- Inside a robot arm's joint, leads come out of a turning steel tube and bend away over a circuit board. This piece keeps them off the tube's end and the board's edge.
- Datum: the joint's axis and the face of the first board that looks at the tube.
- The tube has a 10 mm bore, ends 0.8 mm before the datum and turns at up to 180° a second.
- Two fixed boards, each 1.6 mm thick with an 18 mm hole, lie behind each other with a 3 mm gap.
- Leads: at most two cores of 2.7 mm and a twisted pair 1.6 mm across, turning from the axis to the side behind the second board. There are 10 mm of room there.
- The second board is live at 48 V.
- Fitted before the second board goes on, and removable with it.
- 36 a year, three to an arm.

The leads should rub on something still, smooth and insulating. The guide is therefore a plastic bell mouth that stands in both boards' holes.

Its bore is 8.5 mm, narrower than the tube's 10, so that the leads touch the guide before they touch the turning steel. With a bore of 9.6 mm this would not be sure: the guide would stand in by 0.2 mm a side, and its necks can shift by the same 0.2 mm in the boards' holes. Even if sintering leaves the 8.5 mm bore 0.3 mm wide and the necks 0.3 mm thin, the guide stands in by 0.6 mm a side and shifts by 0.35 mm, which leaves 0.25 mm. The leads, 5.4 mm across when bunched, still pass. At the far end the bore opens with a 3.75 mm radius, and the leads bend over that. The end toward the tube has a 0.5 mm radius.

No screw or glue holds it. A collar 22.5 mm across and 2.6 mm thick lies in the 3 mm gap, where the boards trap it with 0.2 mm of play on each face. The 17.6 mm necks fit the 18 mm holes. The one toward the tube ends flush with the first board's face, and the other stands 1 mm proud of the second board's outer face.

For 36 a year a mould would not pay, so it is sintered in PA12, which slides well and needs no supports under the collar. It leaves the powder grainy and would wear the leads, so it is vapour-smoothed before it is fitted.

Sintering holds about 0.3 mm, so a 2.8 mm collar could come out 3.1 mm thick and keep the second board off its seat. The 2.6 mm collar comes out 2.9 mm thick at most, and fits.

The guide can slide 0.2 mm toward the tube and, with the same 0.3 mm of error, its ends can lie 0.5 mm nearer to it. That leaves 0.3 mm to the turning tube, but a flush neck would sink 0.5 mm below the second board's outer face, where the leads would meet the board's edge. The neck in that board is therefore 1 mm longer, with its outer edge rounded, so that it always stands at least 0.5 mm proud. It stands 1.5 mm proud at most, which leaves the leads 8.5 of their 10 mm of room.

The part in CadQuery (millimetres):

```python
"""Large cable guide. A bell mouth in the holes of the first board, the reader, and the second, the drive board. It stands still, and is narrower than the tube, so the leads bend over it and not over the turning steel.
z is the joint's axis and points toward the tube; the brief's datum face lies at z = -53."""

import cadquery as cq


class LARGE:
    """Base, shoulder and elbow."""
    tube_bore = 10
    brake_end = -53
    reader_t, spacer_l, board_hole, board_t = 1.6, 3, 18, 1.6


def board_z(j):
    """The drive board's face toward the motor."""
    return j.brake_end - j.reader_t - j.spacer_l


j = LARGE

# Bore, collar and lip allow for 0.3 mm of error in sintering
under, pilot, flange, bore = board_z(j), j.board_hole - 0.4, j.board_hole + 1.5 * j.spacer_l, j.tube_bore - 1.5
lip = under - j.board_t - 1  # stands proud of the drive board, and keeps the leads off its edge

collar = cq.Workplane("XY", origin=(0, 0, under + 0.2)).circle(flange / 2).extrude(j.spacer_l - 0.4)
inner, outer = cq.selectors.RadiusNthSelector(0), cq.selectors.RadiusNthSelector(-1)
guide = (
    cq.Workplane("XY", origin=(0, 0, lip))
    .circle(pilot / 2).extrude(j.brake_end - lip)
    .union(collar)
    .faces(">Z").workplane().hole(bore)
    .faces("<Z").edges(inner).fillet((pilot - bore) / 2 - 0.8)
    .faces("<Z").edges(outer).fillet(0.5)
    .faces(">Z").edges(inner).fillet(0.5)
)

result = guide
```
